Two of these isolate a model helicopter's servo from vibration, one in each mounting tab. That makes 1,000,000 a year.

What surrounds it:
- The tab: 2 mm thick, with a 4.3 mm hole that opens to the tab's end through a 3.7 mm slot
- Inside it: a brass sleeve, 2.7 mm outside, with a 5 mm flange at the bottom against the mount
- On top: a 5.2 mm screw washer, which stops on the sleeve 3.35 mm above that flange
- Beside it, below the tab: the servo's wall, 2.9 mm from the hole's axis

The tab must touch neither the mount nor the washer. The piece must stay in the tab before the screw is fitted, and may meet oil or grease.

Oil and grease point to nitrile rubber, compression moulded.

One flange is enough. It is 6 mm wide and 0.9 mm thick, and lies under the tab to keep it off the mount. A second flange would add an undercut to the mould. Instead the plain shank stands 1 mm above the tab, and the washer squeezes it into a bead that holds the tab from above.

The free height is 3.9 mm, and the sleeve stops the washer at 3.35 mm. The rubber is thus always squeezed by 0.55 mm, however hard the screw is driven, and the washer stays 0.45 mm clear of the tab.

The shank is 4.5 mm in the 4.3 mm hole, and the bore 2.5 mm on the 2.7 mm sleeve. Both grip by 0.2 mm, so the pieces hold together before mounting. On the servo's side the flange presses about 0.1 mm against the wall, which passes on a little vibration there.

The part in OpenSCAD (millimetres):

```openscad
// Grommet.
// The flange lies under the tab. The shank is tight in the keyhole and stands 1 above it; the screw's washer
// squeezes that into a bead, and stops on the eyelet 0.45 clear of the tab.

$fn = 96;

EDGE_R = 0.4;
KEYHOLE_D = 4.3;
GROMMET_D = 6;
GROMMET_H = 3.9;
GROMMET_FLANGE_T = 0.9;
GROMMET_GRIP = 0.2;
EYELET_D = 2.7;
eps = 0.01;

module flange() {
    rotate_extrude()
        intersection() {
            // rounded at the bottom; the top corners lie above the flange
            translate([-GROMMET_D / 2, 0])
                offset(r = EDGE_R) offset(delta = -EDGE_R)
                    square([GROMMET_D, GROMMET_FLANGE_T + 2 * EDGE_R]);
            square([GROMMET_D / 2, GROMMET_FLANGE_T]);
        }
}

module grommet() {
    difference() {
        union() {
            flange();
            cylinder(d = KEYHOLE_D + GROMMET_GRIP, h = GROMMET_H);
        }
        translate([0, 0, -eps])
            cylinder(d = EYELET_D - GROMMET_GRIP, h = GROMMET_H + 2 * eps);
    }
}

grommet();
```
